- Fixes a drone's lift motor to the end of its arm tube, square to it; some motors stand, others hang.
- Datum: motor axis crosses tube axis; x outward along the tube, z toward the rotor.
- Tube: carbon, 40 x 37 mm, ends at x = 27, with 4.2 mm cross holes along y at x = 20.
- Motor: flat base at z = 30 with M4 threads at x = ±14, y = ±30.5. A 15 mm washer and a screw head turn with the shaft and reach 4 mm below the base.
- A cowl is held by an M4 screw on each side at x = 20; its bosses end at y = ±26.5.
- The cowl's opening below: x = -24.5 to 27.5, y = ±15.6.
- Load: 150 N along z, either way; 7.2 N m about z.
- Removable for repair. 400 a year.

A clamp grips a thin carbon tube without gluing the motor to it, so a damaged mount can be changed. Two slit rings, 10 and 12 mm long with 2.5 mm walls, are closed by M4 screws below. The cowl's screws run on through the mount into the tube's cross holes and set the motor's angle.

The motor's pad is 4 mm thick. Each screw takes 150 / 4 = 38 N at 15.5 mm from the web; over the 10 mm that the inner ring backs, that is 22 MPa. 6061-T6 carries this easily, keeps its shape beside a warm motor and mills well.

The rest is milled away: a bay between the rings, the pad's waist and its corners. Pad and two bars keep the rings in line. A 22 x 20 mm well through the pad clears the turning washer and screw.

The model, in FreeCAD:

```python
"""Motor mount. Two slit clamp rings round the tube, joined by the motor's pad and by two bars. The well in the pad gives room to the shaft's end screw."""

import FreeCAD as App
import Part
from FreeCAD import Vector
from math import hypot

CLEAR = {2.5: 2.9, 3: 3.4, 4: 4.5, 5: 5.5}
LEAD_IN = 0.6
TUBE_D = 40
MOUNT_X, MOUNT_R, MOUNT_TOP, PAD_T, PAD_HALF = (-24, 27), 22.5, 30, 4, 35
EAR_HALF, EAR_Z, SLIT_W, CLAMP_X, CLAMP_Z = 13, -32, 3, (-19, 21), -26.5
MOUNT_BAY, EAR_BAR, MOUNT_WELL, PAD_WAIST = (-14, 15), -25, (11, 10), (8, 21)  # what is milled away between its two clamp rings
KEY_X, KEY_HALF = 20, 26.5
MOTOR_SCREWS = [(x, y) for x in (-14, 14) for y in (-30.5, 30.5)]
X, Y, Z = Vector(1, 0, 0), Vector(0, 1, 0), Vector(0, 0, 1)


def span(half):
    return -half, half


def block(x, y, z):
    """A box between pairs of coordinates."""
    low, size = [min(p) for p in (x, y, z)], [abs(p[1] - p[0]) for p in (x, y, z)]
    return Part.makeBox(*size, Vector(*low))


def rounded_block(x, y, z, along, r):
    """A box with its four edges along one axis rounded."""
    box = block(x, y, z)
    edges = [e for e in box.Edges if e.tangentAt(e.FirstParameter).cross(along).Length < 1e-6]
    return box.makeFillet(r, edges)


def hole(at, along, d, depth):
    return Part.makeCylinder(d / 2, depth, Vector(*at), along)


def lead_in(at, along, d, size=LEAD_IN):
    """Chamfers the mouth of a bore."""
    return Part.makeCone(d / 2 + size, d / 2 - 0.1, size + 0.1, Vector(*at), along)


MOUNT_HOLES = [*(hole((KEY_X, s * KEY_HALF, 0), Y * -s, 4, 7.5) for s in (1, -1)),
               *(hole((x, EAR_HALF, CLAMP_Z), -Y, 4, EAR_HALF) for x in CLAMP_X),
               *(hole((x, -EAR_HALF, CLAMP_Z), Y, CLEAR[4], EAR_HALF) for x in CLAMP_X)]
PAD_HOLES = [hole((x, y, MOUNT_TOP), -Z, CLEAR[4], PAD_T) for x, y in MOTOR_SCREWS]

under, (waist_x, waist_y), (x0, x1) = MOUNT_TOP - PAD_T, PAD_WAIST, MOUNT_X
length = x1 - x0

mount = Part.makeCylinder(MOUNT_R, length, Vector(x0, 0, 0), X).multiFuse([
    block(MOUNT_X, span(KEY_HALF), span(4.5)),
    block(MOUNT_X, span(EAR_HALF), (EAR_Z, 0)),
    block(MOUNT_X, span(15), (0, MOUNT_TOP)),
    block(MOUNT_X, span(PAD_HALF), (under, MOUNT_TOP)),
]).removeSplitter()

# the inner corners of the section, along the whole length
corners = []
for e in mount.Edges:
    c = e.CenterOfMass
    if abs(c.x - (x0 + x1) / 2) < 0.01 and abs(e.Length - length) < 0.01:
        if abs(hypot(c.y, c.z) - MOUNT_R) < 0.01 or abs(abs(c.y) - 15) < 0.01:
            corners.append(e)
mount = mount.makeFillet(3.2, corners)

cuts = [
    Part.makeCylinder(TUBE_D / 2, length, Vector(x0, 0, 0), X),
    rounded_block(MOUNT_BAY, span(PAD_HALF), (EAR_BAR, under), Y, 4.2),
    rounded_block(span(MOUNT_WELL[0]), span(MOUNT_WELL[1]), (EAR_Z, MOUNT_TOP), Z, 4.2),
]
for s in (1, -1):
    # runs out past the pad's edge, so that only the inner corners are round
    cuts.append(rounded_block(span(waist_x), (s * waist_y, s * (PAD_HALF + 10)), (under, MOUNT_TOP), Z, 4.2))
for end, screw in ((x0, MOTOR_SCREWS[0][0] - 4), (x1, MOTOR_SCREWS[-1][0] + 4)):  # the pad's corners
    for s in (1, -1):
        points = [Vector(screw, s * PAD_HALF, under), Vector(end, s * PAD_HALF, under), Vector(end, s * waist_y, under)]
        cuts.append(Part.Face(Part.makePolygon(points + points[:1])).extrude(Z * PAD_T))
cuts.append(block(MOUNT_X, span(SLIT_W / 2), (EAR_Z, 0)))
cuts += PAD_HOLES + MOUNT_HOLES
cuts.append(lead_in((x0, 0, 0), X, TUBE_D))

for tool in cuts:
    mount = mount.cut(tool)

result = mount.removeSplitter()
Part.show(result)
```
